- Lid over the service opening to a boat's rudder drive and aft bilge pump. Opened a few times a year with a hand tool, and washed by waves between.
- Datum: the opening's middle, on the centreline 2,730 mm aft of mid-length.
- Opening: 380 mm across, 210 mm fore and aft, corners of 44.5 mm radius, in a gently crowned ASA deck 13 mm thick.
- Seal: self-adhesive foam, 24 mm wide and 3 mm thick, to be squeezed to about 2 mm.
- The deck can be tapped for M6, right through; screws in such holes are set in sealant. It grows 2.6 mm a metre more than aluminium in the sun.
- 10 a year.

A lid lying on the deck needs no recess in the shell, only an even squeeze on the foam. It is pressed from 2.28 mm 5052-H32 to the deck's own crown and stands 2 mm off it, so the foam is squeezed alike all round.

The outline is a rounded oval of about 497 x 319 mm. That leaves room for the full 24 mm of foam outside the opening, corners included.

Since it is rarely opened, twelve screws serve in place of hinges and latches. They run along the middle of the foam, 14 mm inside the edge and 95 to 118 mm apart, close enough for thin sheet. Nothing but the foam stops them, so each is turned only until the gap under the lid's edge beside it is 2 mm. Water that passes their heads could follow the threads through the deck, so they are set in fresh sealant at each closing.

Across half a metre the deck outgrows the lid by 1.3 mm. The 9 mm holes leave 1.5 mm each way round an M6 screw. The lid is pierced after pressing, then painted.

The part in FreeCAD (millimetres):

```python
"""Stern hatch.

Drawn in the boat's axes: x to port, y aft from mid-length, z up. The opening's middle, on the deck's outer face, is at (0, 2730, 1202).
The moulding line is the deck's inner face.
"""

import math
import FreeCAD as App
import Part
from FreeCAD import Vector

SHEER = 1095
RIM = 1300
DECK_WALL = 13
LAP_DRAFT = 1.5
KNUCKLE = 20
SNUG = 0.05
DECK = ((SHEER, 1152, 1195, RIM), (
    ((0, -3034), (0, -3008), (0, -2861), (0, -2168)),
    ((106, -2900), (104, -2878), (88, -2661), (50, -2158)),
    ((256, -2670), (252, -2653), (201, -2405), (130, -2087)),
    ((446, -2282), (438, -2269), (317, -2053), (237, -1907)),
    ((622, -1883), (611, -1871), (436, -1668), (368, -1585)),
    ((740, -1234), (729, -1227), (548, -1116), (492, -1082)),
    ((783, -378), (771, -378), (598, -389), (558, -390)),
    ((798, 407), (784, 403), (599, 358), (546, 346)),
    ((801, 1214), (788, 1205), (600, 1076), (548, 1034)),
    ((789, 1962), (777, 1945), (599, 1699), (517, 1587)),
    ((768, 2627), (756, 2597), (586, 2166), (470, 1857)),
    ((716, 2981), (703, 2945), (545, 2492), (358, 1958)),
    ((384, 2989), (379, 2960), (327, 2663), (208, 2021)),
    ((0, 2996), (0, 2967), (0, 2804), (0, 2050))))
PANEL_T = 2.28
PANEL_LOW = SHEER + 10
PANEL_IN = DECK_WALL + SNUG  # a panel's faces, measured from the moulding line
PANEL_OUT = PANEL_IN + PANEL_T
PANEL_HOLE = 9
HATCH_SEAL = 2  # the squeezed foam under a lid
STERN_HATCH_Y = 2730
STERN_SEAL = 24
STERN_SCREWS = 12
STERN_HATCH = ((0, -160), (120, -158), (225, -112), (260, 0), (225, 112), (120, 158), (0, 160))


def spread(first, last, count):
    return [first + (last - first) * k / (count - 1) for k in range(count)]


def blend(rows, u):
    """The point at u on the closed uniform cubic B-spline with these control rows."""
    k, t = math.floor(u), u % 1
    weights = ((1 - t) ** 3, 3 * t ** 3 - 6 * t * t + 4, -3 * t ** 3 + 3 * t * t + 3 * t + 1, t ** 3)
    return [sum(w * rows[(k - 1 + i) % len(rows)][c] for i, w in enumerate(weights)) / 6 for c in range(len(rows[0]))]


def both_sides(half):
    """A port half from centreline to centreline, continued round the starboard side."""
    return [*half, *((-x, y) for x, y in half[-2:0:-1])]


def control_rings(shell):
    return [both_sides([row[k] for row in shell[1]]) for k in range(4)]


def moulding(shell, u, v):
    """The moulding line: u runs round the boat (0 bow, 13 stern), v from the sheer (0) to the rim or keel (1), and straight on beyond.

    About v = 0 it turns through the knuckle into the lap, which is upright but for its draft.
    """
    rings = control_rings(shell)
    rise = 3 * (shell[0][1] - shell[0][0])
    knuckle = KNUCKLE / abs(rise)
    turn = v / knuckle
    along = max(v, 0) if abs(turn) > 1 else knuckle * (3 + 8 * turn + 6 * turn ** 2 - turn ** 4) / 16
    t, lap = min(along, 1), (v - along) * rise
    weights = ((1 - t) ** 3, 3 * t * (1 - t) ** 2, 3 * t * t * (1 - t), t ** 3)
    slopes = (-3 * (1 - t) ** 2, 3 * (1 - t) * (1 - 3 * t), 3 * t * (2 - 3 * t), 3 * t * t)
    points = [(*blend(ring, u), z) for ring, z in zip(rings, shell[0])]
    x, y, z = (sum((w + s * (along - t)) * p[c] for w, s, p in zip(weights, slopes, points)) for c in range(3))
    if not lap:
        return [x, y, z]
    (x0, y0), (x1, y1) = (blend(rings[0], u + step) for step in (-1e-3, 1e-3))
    out = abs(lap) * math.tan(math.radians(LAP_DRAFT)) / math.hypot(x1 - x0, y1 - y0)
    return [x + out * (y1 - y0), y - out * (x1 - x0), z + lap]


def skin_point(shell, u, v, off):
    """The point that lies off outside the moulding line, and the outward normal there."""
    p, step = moulding(shell, u, v), 1e-5
    a, b = ([(q - r) / step for q, r in zip(moulding(shell, u + du, v + dv), p)] for du, dv in ((step, 0), (0, step)))
    n = [a[i - 2] * b[i - 1] - a[i - 1] * b[i - 2] for i in range(3)]
    size = math.copysign(math.sqrt(sum(c * c for c in n)), b[2])
    n = [c / size for c in n]
    return [q + off * c for q, c in zip(p, n)], n


def level(shell, u, off, z):
    """The v at which that skin reaches the height z."""
    v = (z - shell[0][0]) / (shell[0][3] - shell[0][0])
    for _ in range(12):
        here, there = (skin_point(shell, u, w, off)[0][2] for w in (v, v + 1e-3))
        if abs(z - here) < 1e-4:
            break
        v += (z - here) * 1e-3 / (there - here)
    return v


def skin_at(shell, off, x, y):
    """The point of a skin at the given x and y, and the normal there."""
    a, b = abs(x), y
    u, v = min(coarse_grid(shell), key=lambda g: math.hypot(g[2][0] - a, g[2][1] - b))[:2]
    for _ in range(30):
        p, n = skin_point(shell, u, v, off)
        if math.hypot(p[0] - a, p[1] - b) < 1e-3:
            break
        pu, pv = skin_point(shell, u + 1e-3, v, off)[0], skin_point(shell, u, v + 1e-3, off)[0]
        m = [(q[k] - p[k]) * 1e3 for k in (0, 1) for q in (pu, pv)]
        det = m[0] * m[3] - m[1] * m[2]
        u += max(-0.3, min(0.3, ((a - p[0]) * m[3] - (b - p[1]) * m[1]) / det))
        v += max(-0.1, min(0.1, ((b - p[1]) * m[0] - (a - p[0]) * m[2]) / det))
    side = -1 if x < 0 else 1
    return Vector(side * p[0], p[1], p[2]), Vector(side * n[0], n[1], n[2])


def coarse_grid(shell):
    return [(u, v, moulding(shell, u, v)) for u in spread(0.05, 12.95, 53) for v in spread(0.02, 0.98, 13)]


def closed_curve(points):
    curve = Part.BSplineCurve()
    curve.interpolate(Points=[Vector(*p) for p in points], PeriodicFlag=True, Parameters=[float(k) for k in range(len(points) + 1)])
    return Part.Wire([curve.toShape()])


def spline_edge(points, first, last):
    """The cubic spline through points at parameters 0, 1, 2 and so on, with these slopes at its ends."""
    spans = len(points) - 1
    start, end = points[0] + first * (1 / 3), points[-1] - last * (1 / 3)
    # the inner poles solve a tridiagonal system
    poles = [p * 6 for p in points[1:-1]]
    poles[0] = poles[0] - start * 1.5
    poles[-1] = poles[-1] - end * 1.5
    pivots = [3.5] + [4.0] * (spans - 3) + [3.5]
    for k in range(1, spans - 1):
        poles[k] = poles[k] - poles[k - 1] * (1 / pivots[k - 1])
        pivots[k] -= 1 / pivots[k - 1]
    poles[-1] = poles[-1] * (1 / pivots[-1])
    for k in range(spans - 3, -1, -1):
        poles[k] = (poles[k] - poles[k + 1]) * (1 / pivots[k])
    curve = Part.BSplineCurve()
    curve.buildFromPolesMultsKnots([points[0], start, *poles, end, points[-1]], [4] + [1] * (spans - 1) + [4], [float(k) for k in range(spans + 1)], False, 3)
    return curve.toShape()


def strakes(points):
    """The same fair closed curve in several lengths, one for each patch of a shell."""
    points = [Vector(*p) for p in points]
    count = len(points)
    cuts = [*range(0, count, PATCH), count]
    slope = lambda k: (points[k % count - 2] - points[(k + 2) % count] + (points[(k + 1) % count] - points[k % count - 1]) * 8) * (1 / 12)
    return Part.Wire([spline_edge([points[k % count] for k in range(a, b + 1)], slope(a), slope(b)) for a, b in zip(cuts, cuts[1:])])


ROUND_BOAT, PATCH = spread(13, 39, 131)[:-1], 10


def skin(shell, off, z0, z1, rings=29):
    """The solid inside the skin that lies off outside the moulding line, from height z0 to z1; its rings lie closest at the knuckle."""
    spans = [(u, level(shell, u, off, z0), level(shell, u, off, z1)) for u in ROUND_BOAT]
    loops = [[skin_point(shell, u, a + (b - a) * t * (0.25 + 0.75 * t), off)[0] for u, a, b in spans] for t in spread(0, 1, rings)]
    for k, z in ((0, z0), (-1, z1)):
        loops[k] = [(x, y, z) for x, y, _ in loops[k]]
    return Part.makeLoft([strakes(points) for points in loops], True, False, False, 8)


def offset_point(half, u, off):
    """A point off outside the closed plan curve with that half of control points."""
    (x, y), (x1, y1) = blend(both_sides(half), u), blend(both_sides(half), u + 1e-5)
    run = math.hypot(x1 - x, y1 - y)
    return x + off * (y1 - y) / run, y - off * (x1 - x) / run


def plan_face(half, off, z, y=0, start=0.5):
    turn = 2 * len(half) - 2
    return Part.Face(closed_curve([(x, y + along, z) for x, along in (offset_point(half, u, off) for u in spread(start * turn, (start + 1) * turn, 5 * turn + 1)[:-1])]))


def drill(part, holes):
    """Cuts holes (place, direction into the piece, diameter, depth) from the part."""
    return part.cut([Part.makeCylinder(d / 2, depth + 3, at - way * 3, way) for at, way, d, depth in holes])


def stern_screws():
    turn = 2 * len(STERN_HATCH) - 2
    plan = [offset_point(STERN_HATCH, turn * (k + 0.5) / STERN_SCREWS, -2 - STERN_SEAL / 2) for k in range(STERN_SCREWS)]
    return [skin_at(DECK, PANEL_OUT + HATCH_SEAL, x=x, y=STERN_HATCH_Y + y) for x, y in plan]


def deck_layer(region, inner, outer):
    layer = region.common(skin(DECK, outer, SHEER - 8, RIM + 2))
    return layer.cut(skin(DECK, inner, SHEER - 9, RIM + 3))


low = PANEL_LOW
high = RIM
outline = plan_face(STERN_HATCH, 0, low, STERN_HATCH_Y)
off = HATCH_SEAL

panel = deck_layer(outline.extrude(Vector(0, 0, high - low)), PANEL_IN + off, PANEL_OUT + off)
panel = drill(panel, [(p, n * -1, PANEL_HOLE, 9) for p, n in stern_screws()])

result = panel
Part.show(result)
```
